The moving half of an undriven ankle hinge on a walking frame. Datum: the ankle's axis, z up the leg.

- Leg tube above: its end at z = 30; 28.6 mm outside, bored 22.5 × 40, with a crosswise 6 mm spring pin at z = 46.
- Fork below: slot 15.4 mm wide, floor at z = -31.5, cheeks rounded to 22 mm radius.
- Hinge pin: 10 mm, in two flanged bushes of 12 mm outside diameter, one from each side.
- A friction washer, 24.8 mm across and 1.5 thick, is glued to each side and pressed with 1,320 N.
- A fixed 6 mm pin crosses the fork at z = -19. It must stop the tilt at 20° each way, against 93 N m.
- Mass counts at the foot; dust and floor water.
- Four a year.

With 1.5 mm friction washers on both sides, a 15.4 mm slot leaves room for a 12 mm tongue. The part is turned from 7075-T6 at the leg tube's diameter, then the tongue is milled from both sides. It starts at z = 24, which keeps the collar 2 mm clear of the fork's rounded cheeks, and ends at -27, above the slot's floor.

The stop is an arc slot on a 19 mm radius, 6.6 mm wide. The fixed pin meets its ends at 20° each way. 93 N m makes 4.9 kN there, or 68 MPa on the 12 × 6 mm contact. Between arc slot and bush seat 9.7 mm of metal remain, and the friction washers stay clear of the slot.

Above, a 22.47 mm spigot, 38 long, enters the tube. It is hollowed to 12 mm over 32 mm to save mass and cross-drilled for the spring pin.

The model, in FreeCAD:

```python
"""Ankle eye."""

import math
import FreeCAD as App
import Part
from FreeCAD import Vector

ANKLE_TILT = 20
SLIP = 0.03  # comes off a spigot that slides into an H8 bore
LEAD = 0.5  # lead-in chamfer
EDGE = 1  # chamfer of outside edges
SHANK_D = 28.575
SPIGOT_D, SPIGOT_L, SPIGOT_PIN_AT, SPIGOT_BORE, SPIGOT_HOLLOW = 22.5, 38, 16, 12, 32
SPRING_PIN_D = 6
TONGUE_T, TONGUE_UP, TONGUE_DOWN, ANKLE_COLLAR_TOP = 12, 24, 27, 30
TILT_PIN_D = 6
TILT_PIN_R = 19
TILT_SLOT_W = 6.6
BUSH_D = 12

X = Vector(1, 0, 0)
Z = Vector(0, 0, 1)


def tilt_slot():
    half = math.radians(ANKLE_TILT) - (TILT_SLOT_W - TILT_PIN_D) / 2 / TILT_PIN_R
    inner, outer = TILT_PIN_R - TILT_SLOT_W / 2, TILT_PIN_R + TILT_SLOT_W / 2

    def at(r, angle, along=0):
        """The point at an angle from straight down, moved along the tangent."""
        y = r * math.sin(angle) + along * math.cos(angle)
        z = -r * math.cos(angle) + along * math.sin(angle)
        return Vector(-TONGUE_T, y, z)

    arcs = [
        Part.Arc(at(outer, -half), at(outer, 0), at(outer, half)),
        Part.Arc(at(outer, half), at(TILT_PIN_R, half, TILT_SLOT_W / 2), at(inner, half)),
        Part.Arc(at(inner, half), at(inner, 0), at(inner, -half)),
        Part.Arc(at(inner, -half), at(TILT_PIN_R, -half, -TILT_SLOT_W / 2), at(outer, -half)),
    ]
    slot = Part.Face(Part.Wire([arc.toShape() for arc in arcs]))
    return slot.extrude(X * (2 * TONGUE_T))


eye = Part.makeCylinder(SHANK_D / 2, ANKLE_COLLAR_TOP + TONGUE_DOWN, Z * -TONGUE_DOWN)
spigot = Part.makeCylinder((SPIGOT_D - SLIP) / 2, SPIGOT_L, Z * ANKLE_COLLAR_TOP)
top = ANKLE_COLLAR_TOP + SPIGOT_L
spigot = spigot.makeChamfer(EDGE, [e for e in spigot.Edges if abs(e.CenterOfMass.z - top) < 0.01])
eye = eye.fuse(spigot).removeSplitter()

for x in (TONGUE_T / 2, -TONGUE_T / 2 - SHANK_D):
    eye = eye.cut(Part.makeBox(SHANK_D, SHANK_D, TONGUE_UP + TONGUE_DOWN, Vector(x, -SHANK_D / 2, -TONGUE_DOWN)))

eye = eye.cut(Part.makeCylinder(BUSH_D / 2, 2 * TONGUE_T, X * -TONGUE_T, X))
for way in (X, X * -1):
    eye = eye.cut(Part.makeCone(BUSH_D / 2 + LEAD, BUSH_D / 2, LEAD, way * (TONGUE_T / 2), way * -1))

eye = eye.cut(Part.makeCylinder(SPIGOT_BORE / 2, SPIGOT_HOLLOW, Z * (top - SPIGOT_HOLLOW)))
eye = eye.cut(Part.makeCylinder(SPRING_PIN_D / 2, SHANK_D, Vector(-SHANK_D / 2, 0, ANKLE_COLLAR_TOP + SPIGOT_PIN_AT), X))
eye = eye.cut(tilt_slot())

result = eye.removeSplitter()
Part.show(result)
```
